We need the pad that holds a claw's nine sprung spines, 45 pads a year. Datum: middle of its top face, x outward, z up, in mm.

The claw's lever ends in two prongs, 2.5 thick, at y = ±6, with M2.5 × 25 cross bolts at z = 4, x = −6 and 1. Above z = 8.2 the lever is solid.

Each spine has a 1.6 shank and a head 3.35 × 5.5, which must be guided. Behind it sits a spring, 3 in diameter and 6.5 long when fitted. The points lean 20° inboard and travel 4. At z = −14.1 their axes lie in two rows, spaced 6 along y and centred on y = 0: four at x = 3.8, five at x = 8.3.

A felt wiper (10 × 29 × 1, at x = 6) and a steel plate (19 × 31 × 0.8, at x = 3) close the underside. The plate has M3 screws at (−2.5, ±6). The claw grips rock with up to 28 N, in abrasive dust.

Nine slanted blind holes in a small pad would be awkward to mill, so I print it in PETG and then size the 3.5 mm bores with a flat drill through a bushed jig. That gives the heads 0.15 mm of clearance over their 5.5 mm length. The bores stop under the top face, with about 1.4 mm of wall at the thinnest place.

The pad is 32 × 38 mm and 11 mm thick. Under the bores a sole deepens it, and its rim ends flush with the steel plate. The plate lies in a recess with 0.15 mm of play on each side, so grip forces don't reach its screws. Those go into metal inserts, because the plate comes off whenever spines are changed. The wiper's pocket is 0.9 mm deep, which squeezes the felt by 0.1 mm.

On top, an 8 mm boss has 2.8 mm slots for the prongs, and traps for the bolts' nuts.

CAD program (CadQuery, mm):

```python
"""Spine block."""

from math import cos, radians, tan
import cadquery as cq

M2_5_CLEAR = 2.9
INSERT_D = 4
INSERT_HOLE = 7.5
PRONG_Y, PRONG_T, PRONG_BOLTS = 6, 2.5, (-6, 1)
PAD_L = 32
PAD_W = 38
PAD_T = 11
PAD_EDGE_R = 4
BOSS_X, BOSS_W, BOSS_H = (-11, 6), 23, 8
LIMIT_X = 3
LIMIT_L = 19
LIMIT_W = 31
LIMIT_T = 0.8
LIMIT_SCREWS, LIMIT_PLAY, LIMIT_RIM, BLOCK_T = [(-2.5, 6), (-2.5, -6)], 0.3, 1.2, 15
WIPER_X, WIPER_L, WIPER_W, WIPER_T, WIPER_POCKET = 6, 10, 29, 1, 0.9
SPINE_ROWS = ((3.8, 4), (8.3, 5))
SPINE_PITCH = 6
SPINE_RAKE = 20
SPINE_HEAD = 3.35
SPINE_HEAD_T = 5.5
SPINE_BORE = 3.5
SPRING_L = 6.5
BORES = [
    cq.Location((x, (k - (count - 1) / 2) * SPINE_PITCH, WIPER_POCKET - BLOCK_T), (0, SPINE_RAKE, 0))
    for x, count in SPINE_ROWS
    for k in range(count)
]  # their mouths
SPINE_SEAT = SPINE_HEAD / 2 * tan(radians(SPINE_RAKE)) + (WIPER_T - WIPER_POCKET) / cos(radians(SPINE_RAKE))
SPINE_BORE_L = SPINE_SEAT + SPINE_HEAD_T + SPRING_L
ON_FACE = (True, True, False)


def limit_outline(oversize=0):
    return cq.Sketch().rect(LIMIT_L + oversize, LIMIT_W + oversize).vertices().fillet(2 + oversize / 2)


def wiper_outline():
    return cq.Sketch().rect(WIPER_L, WIPER_W).vertices().fillet(1.5)


side = (
    cq.Workplane("XY", origin=(0, 0, -PAD_T))
    .box(PAD_L, 2 * PAD_W, PAD_T, centered=ON_FACE)
    .edges(">X and >Z")
    .fillet(PAD_EDGE_R)
)
block = (
    cq.Workplane("XY", origin=(0, 0, -PAD_T))
    .box(PAD_L, PAD_W, PAD_T, centered=ON_FACE)
    .edges("|Z")
    .fillet(2)
    .intersect(side)
)

boss = (
    cq.Workplane("XY", origin=(sum(BOSS_X) / 2, 0, 0))
    .box(BOSS_X[1] - BOSS_X[0], BOSS_W, BOSS_H, centered=ON_FACE)
    .edges(">Z and |Y")
    .fillet(2)
)
bolts = (
    cq.Workplane("XZ")
    .pushPoints([(x, BOSS_H / 2) for x in PRONG_BOLTS])
    .circle(M2_5_CLEAR / 2)
    .extrude(BOSS_W, both=True)
)
block = block.union(boss.cut(bolts))

prongs = (
    cq.Workplane("XY")
    .rarray(1, 2 * PRONG_Y, 1, 2)
    .rect(PAD_L, PRONG_T + 0.3)
    .extrude(BOSS_H)
)
block = block.cut(prongs)

# nut traps, a corner up
nuts = (
    cq.Workplane(cq.Plane(origin=(0, BOSS_W / 2, 0), xDir=(0, 0, 1), normal=(0, -1, 0)))
    .pushPoints([(BOSS_H / 2, -x) for x in PRONG_BOLTS])
    .polygon(6, 2 * 2.6 / cos(radians(30)))
    .extrude(2)
)
block = block.cut(nuts)

# the sole
sole = (
    cq.Workplane("XY", origin=(LIMIT_X, 0, -PAD_T))
    .placeSketch(limit_outline(LIMIT_PLAY + 2 * LIMIT_RIM))
    .extrude(PAD_T - BLOCK_T - LIMIT_T)
)
block = block.union(sole)

# a recess locates the limit plate
recess = (
    cq.Workplane("XY", origin=(LIMIT_X, 0, -BLOCK_T))
    .placeSketch(limit_outline(LIMIT_PLAY))
    .extrude(-LIMIT_T)
)
block = block.cut(recess)

wiper_pocket = (
    cq.Workplane("XY", origin=(WIPER_X, 0, -BLOCK_T))
    .placeSketch(wiper_outline())
    .extrude(WIPER_POCKET)
)
block = block.cut(wiper_pocket)

# blind bores for springs and spines
for mouth in BORES:
    bore = (
        cq.Workplane(cq.Plane(mouth))
        .workplane(offset=-SPINE_SEAT)
        .circle(SPINE_BORE / 2)
        .extrude(SPINE_BORE_L + SPINE_SEAT)
    )
    block = block.cut(bore)

inserts = (
    cq.Workplane("XY", origin=(0, 0, -BLOCK_T))
    .pushPoints(LIMIT_SCREWS)
    .circle(INSERT_D / 2)
    .extrude(INSERT_HOLE)
)
block = block.cut(inserts)

result = block
```
